Design the housing that joins motor and reducer in a robot's shoulder drive. The axis is level; lengths run from the reducer's output face.

- Reducer: flange Ø118 from 22 to 30, body Ø88 to 94. Six M5 screws on a 109 circle come through the flange. Its clamp screw, at 87 and 9.8 mm beside the axis, is tightened from below.
- Bracket: its flat back, at 22, carries the reducer's flange and covers this end of the housing. The M5 screws come through it.
- Bearing Ø35 × 10 from 99.
- Steel stator Ø90, from 114 to 174. It must stay tight up to 90 °C.
- End shield: Ø90 spigot from 182, flange seated at 188, four M4 screws on a 103 circle.
- O-rings of 2 mm cord seal both ends.

Room: 108 mm above the axis, 75 mm below.

The motor sheds 155 W into still air and gives up to 9.6 N·m. Hosed daily, above food. 150 a year.

Heat decides the outside. A plain body of Ø114 would offer only 0.06 m². Ten rings of Ø180, 3 mm thick, add about 0.27 m². They stand upright on the level axis, so air rises between them and water drains. Their gaps are 9 mm wide with rounded roots, open to a hose. Below, they are milled flat 69 mm from the axis to fit the room.

Everything else is concentric, so I turn the housing from 6061 and hard anodise it. At 150 a year, a casting tool would still leave all these bores to machine.

The stator seat is Ø89.88 +0/−0.02, measured after anodising, so a stator of full size is 0.12 to 0.14 mm tight. At 90 °C aluminium outgrows steel by 90 × 70 × 11 × 10⁻⁶ = 0.07 mm, and a stator to h7 may be 0.035 mm under size. A seat of Ø89.91 would leave only 0.02 mm at nominal size, and the smallest stator would come loose; here it still grips by 0.12 − 0.07 − 0.035 = 0.015 mm. For fitting, the housing is warmed to 130 °C. That opens the seat by 90 × 110 × 23 × 10⁻⁶ = 0.23 mm, so even the tightest stator has 0.09 mm of play as it goes in.

A web at 96 mm separates reducer and motor and carries the bearing. One ring is left out near 87 mm for an M12 hole to the clamp screw, which a plug then closes. Each end has a recess for its O-ring.

CAD program (FreeCAD, mm):

```python
"""Drive housing. z runs along the level axis from the reducer's output face, and y points down.
Stator and reducer shed their heat through upright fins, which drain and are open to the hose. With the drive's rear cap and its bracket that is 3.5 W/K in still air."""

import math
import FreeCAD as App
import Part
from FreeCAD import Vector

BRACKET_BACK = 22
BRACKET_RADIUS = 68
REDUCER_FLANGE = 118
FLANGE_BACK = 30
REDUCER_BACK = 94
HOUSING_D, HOUSING_COLLAR, HOUSING_END, STATOR_D, STATOR_FRONT, STATOR_LENGTH = 114, 130, 188, 90, 114, 60
FRONT_BEARING = 99
STATOR_SEAT, FRONT_SEAT = STATOR_D - 0.12, 34.98  # the stator's seat is +0/-0.02 after anodising: even the smallest h7 stator is still tight in the aluminium at 90 C; the bearing's seat is N7
FIN_D, FIN, FIN_ROOT, FIN_ZS = 180, 3, 3, [*range(61, 74, 12), *range(97, 182, 12)]  # one is left out for the clamp screw's plug
REDUCER_THREAD = (5, 15)
CAP_THREAD = (4, 11)
CLAMP_SCREW, CLAMP_PLUG = (9.8, 6.5, 87), 12  # the head of the screw in the reducer's clamp hub, and the thread of the hole that it is reached through


def ring_of(count, circle, start=0):
    return [(circle / 2 * math.cos(a), circle / 2 * math.sin(a)) for a in (math.radians(start + 360 * k / count) for k in range(count))]


REDUCER_SCREWS = ring_of(6, 109, 30)
CAP_SCREWS = ring_of(4, 103, 45)
PITCH = {3: 0.5, 4: 0.7, 5: 0.8, 6: 1, 8: 1.25, 10: 1.5, 12: 1.75, 16: 2, 20: 2.5}
Y = Vector(0, 1, 0)
Z = Vector(0, 0, 1)


def outline(corners):
    """A face from corners (x, z); a third number rounds the corner, or chamfers it if negative."""
    points, runs, edges = [Vector(c[0], 0, c[1]) for c in corners], [], []
    for k, (corner, p) in enumerate(zip(corners, points)):
        back, on = (points[k - 1] - p).normalize(), (points[(k + 1) % len(points)] - p).normalize()
        r, half = corner[2] if len(corner) > 2 else 0, back.getAngle(on) / 2
        if r > 0:
            runs.append((p + back * (r / math.tan(half)), p + (back + on).normalize() * (r / math.sin(half) - r), p + on * (r / math.tan(half))))
        else:
            runs.append((p - back * r, p - on * r) if r else (p,))
    for a, b in zip(runs, runs[1:] + runs[:1]):
        if len(a) > 1:
            edges.append(Part.Arc(*a).toShape() if len(a) == 3 else Part.makeLine(*a))
        if (b[0] - a[-1]).Length > 1e-6:
            edges.append(Part.makeLine(a[-1], b[0]))
    return Part.Face(Part.Wire(edges))


def turn(profile):
    """Revolves corners (radius, z) about z."""
    return outline(profile).revolve(Vector(0, 0, 0), Z, 360)


def holes(points, way, d, depth):
    return [Part.makeCylinder(d / 2, depth, Vector(*p), way) for p in points]


def tapped(points, way, d, depth):
    """Blind threads, with the core hole three pitches deeper."""
    return holes(points, way, d, depth) + holes(points, way, core_drill(d), depth + 3 * PITCH[d])


def core_drill(d):
    return round(d - PITCH[d] + 0.01, 1)


def level(points, z):
    return [(x, y, z) for x, y in points]


mouth, bore, web, iron = BRACKET_BACK + 0.2, STATOR_D / 2 + 0.02, REDUCER_BACK + 2, STATOR_FRONT + STATOR_LENGTH - 6
fins = [c for z in FIN_ZS for c in ((HOUSING_D / 2, z, FIN_ROOT), (FIN_D / 2, z), (FIN_D / 2, z + FIN), (HOUSING_D / 2, z + FIN, FIN_ROOT))]
outside = [(HOUSING_COLLAR / 2, mouth, -0.5), (HOUSING_COLLAR / 2, FIN_ZS[0], FIN_ROOT), *fins[1:], (HOUSING_D / 2, HOUSING_END, -0.5)]
motor = [(bore + 1.6, HOUSING_END, -0.3), (bore + 1.6, HOUSING_END - 2.7), (bore, HOUSING_END - 2.7, -0.3), (bore, iron + 2), (STATOR_SEAT / 2, iron), (STATOR_SEAT / 2, STATOR_FRONT),
         (bore - 3, STATOR_FRONT), (bore - 3, FRONT_BEARING + 11)]
seat = [(FRONT_SEAT / 2, FRONT_BEARING + 11, -0.5), (FRONT_SEAT / 2, FRONT_BEARING), (15, FRONT_BEARING), (15, web)]
gears = [(bore, web), (bore, FLANGE_BACK, -0.5), (REDUCER_FLANGE / 2 + 0.03, FLANGE_BACK), (REDUCER_FLANGE / 2 + 0.03, mouth + 1.4, -0.3), (REDUCER_FLANGE / 2 + 2.7, mouth + 1.4), (REDUCER_FLANGE / 2 + 2.7, mouth)]
housing = turn(outside + motor + seat + gears)
housing = housing.cut(Part.makeBox(FIN_D, FIN_D - BRACKET_RADIUS - 1, HOUSING_END - FLANGE_BACK, Vector(-FIN_D / 2, BRACKET_RADIUS + 1, FLANGE_BACK)))  # below the axis the fins are milled flat, to fit the room
drilled = tapped(level(REDUCER_SCREWS, FLANGE_BACK), Z, *REDUCER_THREAD)
drilled += tapped(level(CAP_SCREWS, HOUSING_END), -Z, *CAP_THREAD)
drilled += holes([CLAMP_SCREW], Y, CLAMP_PLUG, HOUSING_D / 2)
for hole in drilled:
    housing = housing.cut(hole)

result = housing
Part.show(result)
```
